A model car's motor lies across its deck and drives a wheel through small gears. This part fixes the motor. Measure forward from the front edge of the rear axle bracket, up from the deck, and sideways from the car's centre.

- Motor axis: 8.35 mm forward, 17.67 mm up. The bracket's edge is 1 mm high and is the reference for the gears.
- The can is 20.4 mm across, with flats 15.4 mm apart that rise rearward at 60°. It is 32 mm long, and its front face is 22 mm left. The pinion starts 4 mm beyond.
- The 3 mm deck has two slots, 3.4 × 4.2 mm, lengthwise, 8.35 mm forward and 3 and 13 mm left.
- A neighbouring floor, 3 mm thick, leaves an opening from 19.5 mm left to 3.5 mm right, up to 17.5 mm forward.
- The fuel cell ends 28.8 mm forward, 13.8 mm up. Its rear edge must be kept from lifting.
- A thumb may press the front end with 30 N.
- The motor must be replaceable.
- 2,000 a year.

One piece has to clamp the motor, set the gear mesh and keep the cell down. Its shape runs in several directions, and at 2,000 a year printing it in PETG saves a costly mould. It is printed lying on its side, so the layers run round the band that is put in tension.

The band is 20 mm wide and 2.4 mm thick, shaped to the can's flats so that the motor cannot turn. One M3 × 16 bolt and a trapped nut close its 1.2 mm slit. A finger at the front stops the can lengthwise.

The foot ends in a flat heel, 8.35 mm behind the motor axis. Held against the bracket, it sets the gear centres. The slots let M3 screws move 0.6 mm either way for this, and the screws enter two heat-set inserts.

A tab reaches forward, and its toe covers the last 1.9 mm of the cell with 0.2 mm of play. A thumb's 30 N bends the deep tab by only hundredths of a millimetre, so the push goes through the foot into the deck and not onto the cell. It acts 12.3 mm in front of the foot, and the screws sit 8.15 mm behind the foot's front edge. Together they take 30 × 12.3 / 8.15 = 45 N, which is little for two M3 screws in inserts.

The model, in build123d:

```python
"""Motor holder. Lies on the motor's axis, x to the rear, y up and z to the left; z = 0 is 2 mm right of the car's centre.

Constants ending in _X count rearward from midway between the axles, those in _Y rightward from the car's centre, and those in _Z, like DECK, up from the ground.
"""

from math import cos, radians, sin
from build123d import *

PRINT_PLAY = 0.2
M3_HOLE = 3.4
NUT_FLATS = 5.5
INSERT_D, INSERT_L = 4, 4  # M3 heat-set insert
BOLT_L = 16
WHEELBASE = 141
AXLE_X = WHEELBASE / 2
TYRE_D = 49
AXLE_Z = TYRE_D / 2
BRACKET_W = 10
BRACKET_RISE = 12
MODULE = 0.5
WHEEL_TEETH = {"left front": 50, "left rear": 48, "right rear": 44, "right front": 42}
PINION_TEETH = 10
CENTRES, MESH_ANGLE = MODULE * (WHEEL_TEETH["left rear"] + PINION_TEETH) / 2, 23
DECK = AXLE_Z - BRACKET_RISE
CELL_X = -0.8
CELL_L = 75
GRID_T, FRAME_T = 3.8, 3.4
MEMBRANE_T = 0.1
SQUEEZED_T = 0.65
STOP_H = 2 * SQUEEZED_T + MEMBRANE_T  # height of the rims that space the plates inside the fuel cell
GRID_AT = FRAME_T / 2 + STOP_H
CELL_Z = DECK + GRID_AT + GRID_T
CELL_TOP = CELL_Z + GRID_AT + GRID_T
FLOOR_T = 3
MOTOR_D = 20.4
MOTOR_FLATS = 15.4
MOTOR_TILT = 60
MOTOR_FRONT_Y = -22
MOTOR_X, MOTOR_Z = AXLE_X - CENTRES * cos(radians(MESH_ANGLE)), AXLE_Z + CENTRES * sin(radians(MESH_ANGLE))
MOTOR_EDGE_R = 0.7
BAND_Y, BAND_W, BAND_T, SLIT_W = 2, 20, 2.4, 1.2
EAR_OUT, EAR_BLUNT, EAR_W, BOLT_OUT, BOLT_SEAT, NUT_SEAT = 16.8, 14.6, 10.4, 12.7, 7.5, 5.6
THUMB_X, THUMB_Z, THUMB_R, THUMB_W = 36.7, 31.2, 2.3, 9.5
MOUNT_X, HEEL_X = 49, AXLE_X - BRACKET_W / 2  # the foot stands on the deck, its heel against the rear bracket, which sets the mesh
MOUNT_SCREWS = [(MOTOR_X, BAND_Y - share * BAND_W) for share in (0.25, 0.75)]
MOTOR_STOP_W = 4
MOTOR_STOP_H = 1.6
ON_BASE = (Align.CENTER, Align.CENTER, Align.MIN)
UNDER_TOP = (Align.CENTER, Align.CENTER, Align.MAX)


def profile(corners, plane=Plane.XZ):
    """A closed outline through corners (u, v) or (u, v, radius)."""
    with BuildSketch(plane) as sketch:
        with BuildLine():
            Polyline(*[corner[:2] for corner in corners], close=True)
        make_face()
        for u, v, radius in (corner for corner in corners if len(corner) == 3):
            fillet(sketch.vertices().sort_by_distance((u, v, 0))[0], radius)
    return sketch.sketch


def flatted(diameter, flats, plane):
    """A circle with two flats."""
    with BuildSketch(plane) as sketch:
        Circle(diameter / 2)
        Rectangle(2 * diameter, flats, mode=Mode.INTERSECT)
    return sketch.sketch


def at(x, z):
    return x - MOTOR_X, z - MOTOR_Z

tilted = Plane.XY.rotated((0, 0, MOTOR_TILT))
bolt = Plane(tilted.from_local_coords((BOLT_OUT, 0, BAND_W / 2)), x_dir=tilted.x_dir, z_dir=tilted.y_dir)
floor, toe, cell_end = DECK + FLOOR_T + PRINT_PLAY, CELL_TOP + PRINT_PLAY, CELL_X + CELL_L / 2 + 0.5
seat = BAND_Y - MOTOR_FRONT_Y - MOTOR_EDGE_R * (2 - 2 ** 0.5)  # where the ramp that meets the rounded edge of the can begins
with BuildPart() as holder:
    with BuildSketch(tilted.offset((BAND_W - EAR_W) / 2)):  # ear for the bolt
        Circle(EAR_OUT)
        Rectangle(EAR_OUT, MOTOR_FLATS + 2 * BAND_T - 0.4, align=(Align.MIN, Align.CENTER), mode=Mode.INTERSECT)
    extrude(amount=EAR_W)
    fillet(holder.edges().filter_by(GeomType.CIRCLE), 3.5)
    split(bisect_by=Plane.YZ.offset(EAR_BLUNT), keep=Keep.BOTTOM)
    with BuildPart() as band:
        with BuildSketch(tilted) as outline:
            add(flatted(MOTOR_D + 2 * BAND_T, MOTOR_FLATS + 2 * BAND_T, Plane.XY))
            fillet(outline.vertices(), 3)
        extrude(amount=BAND_W)
        chamfer(band.edges().filter_by(Plane.XY), 0.5)
    foot = [(MOUNT_X, DECK), (HEEL_X, DECK), (HEEL_X, floor), (HEEL_X - 3, floor + 3), (HEEL_X - 3, MOTOR_Z), (MOUNT_X, MOTOR_Z), (MOUNT_X - 3, MOTOR_Z - 5), (MOUNT_X - 3, floor + 4), (MOUNT_X, floor)]
    extrude(profile([at(*corner) for corner in foot], Plane.XY), BAND_W, dir=(0, 0, 1))
    with BuildSketch():  # tab; its toe holds the rear of the cell down
        with Locations(at(THUMB_X, THUMB_Z)):
            Circle(THUMB_R)
        tab = [(THUMB_X, THUMB_Z + THUMB_R), (THUMB_X - THUMB_R + 0.4, THUMB_Z), (THUMB_X - THUMB_R + 0.4, toe), (cell_end, toe), (cell_end, toe - 2), (MOUNT_X - 2, floor + 4), (MOUNT_X + 1.5, THUMB_Z + THUMB_R)]
        add(profile([at(*corner) for corner in tab], Plane.XY))
    extrude(amount=THUMB_W)
    with Locations((0, MOTOR_STOP_H - MOTOR_D / 2, BAND_W)):  # the motor is pushed in up to this finger
        Box(MOTOR_STOP_W, MOTOR_STOP_H + BAND_T + 1, seat + MOTOR_STOP_H + 0.4 - BAND_W, align=(Align.CENTER, Align.MAX, Align.MIN))
    extrude(flatted(MOTOR_D, MOTOR_FLATS, tilted), seat, mode=Mode.SUBTRACT)
    with Locations((0, 0, seat)):
        Cone(MOTOR_D / 2, MOTOR_D / 2 - 3, 3, align=ON_BASE, mode=Mode.SUBTRACT)
    with BuildSketch(tilted):
        Rectangle(EAR_OUT + 1, SLIT_W, align=(Align.MIN, Align.CENTER))
    extrude(amount=BAND_W, mode=Mode.SUBTRACT)
    with Locations(bolt.offset(BOLT_SEAT)):
        Cylinder(3, 6, align=ON_BASE, mode=Mode.SUBTRACT)
        Cylinder(M3_HOLE / 2, BOLT_L + 4, align=UNDER_TOP, mode=Mode.SUBTRACT)
    with BuildSketch(bolt.offset(-NUT_SEAT)):  # trap for an ISO 4032 M3 nut
        RegularPolygon(NUT_FLATS / 2 + 0.1, 6, major_radius=False)
        Rectangle(NUT_FLATS, NUT_FLATS + 0.2, align=(Align.MIN, Align.CENTER))
    extrude(amount=-6, mode=Mode.SUBTRACT)
    with Locations(*[(*at(x, DECK), BAND_Y - y) for x, y in MOUNT_SCREWS]):  # for the inserts
        Cylinder(INSERT_D / 2, INSERT_L + 1.5, rotation=(-90, 0, 0), align=ON_BASE, mode=Mode.SUBTRACT)

result = holder.part
```
